- Where it sits: at the middle of a lower rod between a drone's feet, joining it to two braces from above.
- Datum: the lower rod's axis is y; its middle is the origin.
- Lower rod: 4 mm carbon tube, runs right through, and is pushed in endways after the joint is in place.
- Braces: two 4 mm carbon tubes along z, at y = +20 and -20 mm, ending 4.5 mm above the lower rod's axis.
- All three are bonded with epoxy.
- Load: if the braces alone took a 100 N sideways knock on the cage, 98 N along each.
- Wet and gritty, close to the ground.
- Yearly need: 160.

Three bonded tubes need long, aligned bores and little else. I sinter the joint in PA12: 160 a year don't repay a mould, and the crossing sockets need no supports.

The lower sleeve is 50 mm long and 8.4 across, reaching 5 mm beyond each brace's axis. Its 4.3 mm bore is open at both ends with 0.5 mm lead-ins. A rod pushed through would wipe wet epoxy off, so it goes in dry, and glue is injected through two 1.5 mm ports underneath.

The brace sockets are 8 mm across and end 22 mm above the axis. Their bores start at 4.5 mm, leaving a floor of 2.35 mm over the lower bore and 17.5 mm of depth. At 98 N the bond sees 98 / (π x 4 x 17.5) = 0.45 MPa.

A 3 mm web ties sleeve and sockets together; it stands 15 mm above the axis at the sockets and 8 in the middle.

The model, in CadQuery:

```python
"""Tie joint. Sits on the middle of a tie rod, which runs along y, and takes two stays."""

import cadquery as cq

LEAD_IN, GLUE_PORT = 0.5, 1.5  # a rod that runs through a socket goes in dry, and epoxy is injected through a port
ROD_BORE = 4.3
SOCKET_D = 9
STAY_HALF, STAY_FOOT, STAY_MOUTH = 20, 4.5, 22

half = STAY_HALF + 5
stays = [(0, -STAY_HALF), (0, STAY_HALF)]

barrel = cq.Workplane("XZ").workplane(offset=-half).circle((SOCKET_D - 0.6) / 2).extrude(2 * half)
sockets = (
    cq.Workplane("XY")
    .pushPoints(stays)
    .circle((SOCKET_D - 1) / 2)
    .extrude(STAY_MOUTH)
    .faces(">Z")
    .edges()
    .chamfer(0.8)
)
profile = [(STAY_HALF, 0), (STAY_HALF, 15), (9, 13), (5, 8)]
web = (
    cq.Workplane("YZ")
    .workplane(offset=-3 / 2)
    .polyline(profile + [(-y, z) for y, z in profile[::-1]])
    .close()
    .extrude(3)
)

rod_bore = cq.Workplane("XZ").workplane(offset=-half).circle(ROD_BORE / 2).extrude(2 * half)
stay_bores = (
    cq.Workplane("XY")
    .workplane(offset=STAY_FOOT)
    .pushPoints(stays)
    .circle(ROD_BORE / 2)
    .extrude(STAY_MOUTH - STAY_FOOT)
)
glue_ports = (
    cq.Workplane("XY")
    .pushPoints([(0, -half / 2), (0, half / 2)])
    .circle(GLUE_PORT / 2)
    .extrude(-9)
)

joint = barrel.union(sockets).union(web).cut(rod_bore).cut(stay_bores).cut(glue_ports)

# a lead-in at the mouth of every bore
joint = (
    joint.faces("<Y or >Y or >Z")
    .edges(cq.selectors.RadiusNthSelector(0))
    .chamfer(LEAD_IN)
)

result = joint
```
